Please design the stationary housing in which a camera crawler's head rolls. Datum is the front face of the carrier it bolts to; z is positive toward the rear.

The carrier offers a 43 mm pilot bore, a 54 × 1.5 O-ring in its face at radius 27.7, and four M3 screws from behind at radius 24.5, at ±52° and ±128°. The rolling spindle sets the bearings, 25 × 37 × 7, at z −31.5 to −24.5 and −3 to 4. Two lip seals, 30 × 40 × 7, fill z −48.7 to −34.7.

The spindle's disc turns at z −50. Screw heads on its rear, at radius 32.6 and 5.5 across, must clear the housing and be reachable.

The head weighs about 2.2 kg; take it as 22 N at z −155. Expect sewage, grit and hand knocks. One per crawler, 150 yearly.

The part is exposed, round and full of concentric seats, so it is turned from stainless 316.

The collar is 56 across and 49 long. It stays inside the disc's screw heads, whose inner edge is at radius 29.8, and still leaves 8 mm of wall round the seals. At the rear it widens by a short cone to 62, which covers the carrier's O-ring.

Each bearing is pressed in from its own end against a 34 mm bore between them, so the shoulders fix their distance. With centres 28.5 apart, the head's 22 N × 127 mm = 2.8 N m loads the rear bearing with about 98 N and the front one with about 120 N.

A 42.96 spigot, 4 long, centres the housing in the carrier and carries the rear bearing inside it with 3 mm of wall. The four M3 threads are blind, 6.5 deep from the rear face, so they open no leak path. A fine groove, 0.8 wide, runs round the collar.

The model, in CadQuery:

```python
"""Roll housing."""

import math
import cadquery as cq

LEAD_IN = 0.4  # chamfer on seats, spigots and shaft ends
PLAY = 0.04  # running and sliding fits, off the shaft
SNUG = 0.015  # holes for bought pins and bearings that only friction holds are this much under size
POINT = 140  # point angle of the carbide drills
PITCH = {2: 0.4, 2.5: 0.45, 3: 0.5, 4: 0.7, 5: 0.8, 6: 1}
SEAM = (0.8, 0.3)  # width and depth of the fine groove round the collar
BEARINGS = {"6800": (10, 19, 5), "6801": (12, 21, 5), "6901": (12, 24, 6), "6805": (25, 37, 7), "7200": (10, 30, 9)}
CARRIER_Y = 81
COLLAR_D, COLLAR_L, CONE_D, CONE_L = 56, 49, 62, 7
ROLL_SPIGOT = 43
ROLL_SCREW_R = 24.5
ROLL_SCREW_ANGLE = 52
ROLL_SEAL = (30, 40, 7)  # two, back to back with grease between
DISC_Y = 27
SPINDLE_BEARINGS = (22.5, 51)


def polar(r, angle):
    return r * math.cos(math.radians(angle)), r * math.sin(math.radians(angle))


def circle_of(r, count, first=0):
    return [polar(r, first + 360 * k / count) for k in range(count)]


def revolved(corners):
    """A solid turned about z, from the corners (r, z) of its half section."""
    return cq.Workplane("XZ").polyline(corners).close().revolve(360, (0, 0), (0, 1))


def tapped_hole(d, depth):
    """The space of a blind tapped hole, its mouth at the origin and facing up."""
    r, core = d / 2, (d - PITCH[d]) / 2
    drilled = depth + 2 * PITCH[d]
    tip = drilled + core / math.tan(math.radians(POINT / 2))
    return revolved([(0, 0), (r, 0), (r, -depth), (core, -depth), (core, -drilled), (0, -tip)])


def seam(r, z):
    """Corners of a fine groove that begins at z, toward +z."""
    return [(r, z), (r - SEAM[1], z), (r - SEAM[1], z + SEAM[0]), (r, z + SEAM[0])]


ROLL_SCREWS = circle_of(ROLL_SCREW_R, 2, ROLL_SCREW_ANGLE) + circle_of(ROLL_SCREW_R, 2, -ROLL_SCREW_ANGLE)


def from_disc(z):
    """A place along the spindle, measured from the carrier's front face."""
    return z + DISC_Y - CARRIER_Y


def roll_housing_section():
    seat, width = (BEARINGS["6805"][1] - SNUG) / 2, BEARINGS["6805"][2]
    front, rear, spigot = from_disc(SPINDLE_BEARINGS[0]) + width, from_disc(SPINDLE_BEARINGS[1]), (ROLL_SPIGOT - PLAY) / 2
    seal = 2 * ROLL_SEAL[2] + 0.3 - COLLAR_L
    seal_r, collar_r, cone_r = ROLL_SEAL[1] / 2, COLLAR_D / 2, CONE_D / 2
    return [
        (seal_r, -COLLAR_L + 0.6), (seal_r + 0.6, -COLLAR_L),
        (collar_r - 0.8, -COLLAR_L), (collar_r, -COLLAR_L + 0.8),
        *seam(collar_r, -CONE_L - 1.5),
        (collar_r, -CONE_L), (cone_r, -1), (cone_r, 0),
        (spigot, 0), (spigot, 4 - LEAD_IN), (spigot - LEAD_IN, 4),
        (seat + LEAD_IN, 4), (seat, 4 - LEAD_IN),
        (seat, rear), (17, rear), (17, front), (seat, front),
        (seat, seal + LEAD_IN), (seat + LEAD_IN, seal), (seal_r, seal),
    ]


housing = revolved(roll_housing_section())

screw_hole = tapped_hole(3, 6.5).val()
screws = cq.Workplane("XY").pushPoints(ROLL_SCREWS).eachpoint(lambda loc: screw_hole.moved(loc))

result = housing.cut(screws)
```
